- Links two drives in the hip of a walking robot: it turns with the upright yaw drive and holds the housing of the roll drive.
- Measured from the point where the two axes cross; z up, y to the rear.
- Yaw output: faces down at z 68, with six M5 threads on a 48 mm circle, two 3 mm dowels on the same circle, and a hub nose 20 mm across that stands out 3 mm.
- Roll drive, axis along y: the front of its 100 mm flange lies at y −5.4. Ahead of it comes a 76 mm barrel; six M4 threads and a 3 mm dowel lie on a 90 mm circle.
- A 6 mm cable comes down the yaw axis and turns to the rear at z 50.
- Standing on one leg: 740 N along z. Drive peaks: 157 N m about x, y and z.
- 20 a year, for dry halls.

Two faces at right angles call for an angle piece: a 12 mm disc, 64 mm across, under the yaw output, and a 10 mm upright plate with a ring round the barrel. The plate stands in front of the yaw axis, which leaves the rear open for the cable. This comes through the disc's 20 mm pilot bore.

The 157 N m about x bends the plate across its thickness. The neck below the disc is 64 mm wide, and about 60 mm beside the top screw hole, so the stress there is 157,000 / (60 × 10² / 6) = 157 MPa. It is highest where the neck meets the disc: the disc's round edge trims this joint, and the pilot bore takes a bite 17 mm wide and 4.6 mm deep out of its rear. That leaves a section modulus of about 840 mm³, so the stress is 157,000 / 840 = 187 MPa. 42CrMo4 steel takes that with ample reserve and stays stiff at 10 mm. Hollows of 8.5 mm radius lead from neck to ring, and the ring leaves 12 mm round the bore for the M4 screws.

Milling it from one block in three set-ups holds both bores square to each other without a joint. Nickel plating protects it.

The model, in FreeCAD:

```python
"""Hip bracket. Hangs on the yaw output and carries the roll module."""

import math
import FreeCAD as App
import Part
from FreeCAD import Vector

CLEARANCE = {2: 2.4, 2.5: 2.9, 3: 3.4, 4: 4.5, 5: 5.5, 6: 6.6}  # ISO 273 medium
LEAD_IN = 0.4
DOWEL_PLAY = 0.1
HUB_NOSE = 3

# The large joint module. z runs from the output face to the lid.
face = 10  # thickness of the turning output ring
cup = 31.8  # the flexspline's length
pilot = 20  # the output hub's pilot
flange = 11  # thickness of the housing's flange
barrel = 76  # the housing round the motor: the pilot for its bracket
dowel = 3
clock = 15  # the angle of the housing's dowel
plate = 12  # thickness of the bracket on the output
output_circle, output_count, output_d, output_start = 48, 6, 5, 0
mount_circle, mount_count, mount_d, mount_start = 90, 6, 4, 30
spline_end = face + cup
housing_start = spline_end + 2
seat = housing_start + flange

X, Y, Z = Vector(1, 0, 0), Vector(0, 1, 0), Vector(0, 0, 1)


def polar(r, degrees):
    return r * math.cos(math.radians(degrees)), r * math.sin(math.radians(degrees))


LINK_R, HIP_WALL = 32, 10  # a bracket's disc on a large output; the hip bracket's thickness
YAW_FACE = 68
ROLL_FACE = 49.4
y = ROLL_FACE - seat


def hip_outline(r, hollow_x, hollow_z, hollow_r, top):
    """The wall's outline: a round bottom that runs through two hollows into the neck under the disc."""
    turn = math.atan2(hollow_z, hollow_x) - math.acos((r + hollow_r) / math.hypot(hollow_x, hollow_z))

    def on_hollow(angle):
        return hollow_x - hollow_r * math.cos(angle), hollow_z - hollow_r * math.sin(angle)

    right = [
        (r * math.cos(turn), r * math.sin(turn)),
        on_hollow(turn),
        on_hollow(turn / 2),
        (hollow_x - hollow_r, hollow_z),
        (hollow_x - hollow_r, top),
    ]
    a, b, c, d, e = [Vector(px, y, pz) for px, pz in right]
    a2, b2, c2, d2, e2 = [Vector(-px, y, pz) for px, pz in right]
    return Part.Wire([
        Part.LineSegment(a, b).toShape(),
        Part.Arc(b, c, d).toShape(),
        Part.LineSegment(d, e).toShape(),
        Part.LineSegment(e, e2).toShape(),
        Part.LineSegment(e2, d2).toShape(),
        Part.Arc(d2, c2, b2).toShape(),
        Part.LineSegment(b2, a2).toShape(),
        Part.Arc(a2, Vector(0, y, -r), a).toShape(),
    ])


def drill(places, d, depth, direction):
    """Holes that go into the work from each place."""
    return [Part.makeCylinder(d / 2, depth, p, direction) for p in places]


def pilot_bore(mouth, d, depth, direction):
    """An H7 bore with its lead-in."""
    lead_in = Part.makeCone(d / 2 + LEAD_IN, d / 2 - 0.5, LEAD_IN + 0.5, mouth, direction)
    return drill([mouth], d, depth, direction) + [lead_in]


def on_yaw(circle, angles):
    """Places on the yaw output's face."""
    return [Vector(*polar(circle / 2, a), YAW_FACE) for a in angles]


def on_roll(circle, angles):
    """Places on the roll module's seat."""
    places = [polar(circle / 2, a) for a in angles]
    return [Vector(px, y, pz) for px, pz in places]


def output_holes():
    """Pilot bore, bolt circle and dowel holes of a bracket that lies on a module's output."""
    bolts = [output_start + 360 * k / output_count for k in range(output_count)]
    holes = pilot_bore(Z * YAW_FACE, pilot, plate, -Z)
    holes += drill(on_yaw(output_circle, bolts), CLEARANCE[output_d], plate, -Z)
    # Between the bolts, and alike from either side.
    holes += drill(on_yaw(output_circle, (90, 270)), dowel + DOWEL_PLAY, HUB_NOSE + 0.5, -Z)
    return holes


def mount_holes():
    """Bore and bolt circle of a bracket round a module's barrel, and holes for its dowel on either side of the robot."""
    bolts = [mount_start + 360 * k / mount_count for k in range(mount_count)]
    holes = pilot_bore(Y * y, barrel, HIP_WALL, -Y)
    holes += drill(on_roll(mount_circle, bolts), CLEARANCE[mount_d], HIP_WALL, -Y)
    angles = [a + s * clock for a in (0, 180) for s in (-1, 1)]
    holes += drill(on_roll(mount_circle, angles), dowel + DOWEL_PLAY, HIP_WALL, -Y)
    return holes


disc = Part.makeCylinder(LINK_R, plate, Vector(0, 0, YAW_FACE - plate))
outline = hip_outline(50, LINK_R + 8.5, 47, 8.5, YAW_FACE - plate)
wall = Part.Face(outline).extrude(Vector(0, -HIP_WALL, 0))
bracket = disc.fuse(wall).removeSplitter()
bracket = bracket.cut(output_holes())
bracket = bracket.cut(mount_holes())

result = bracket.removeSplitter()
Part.show(result)
```
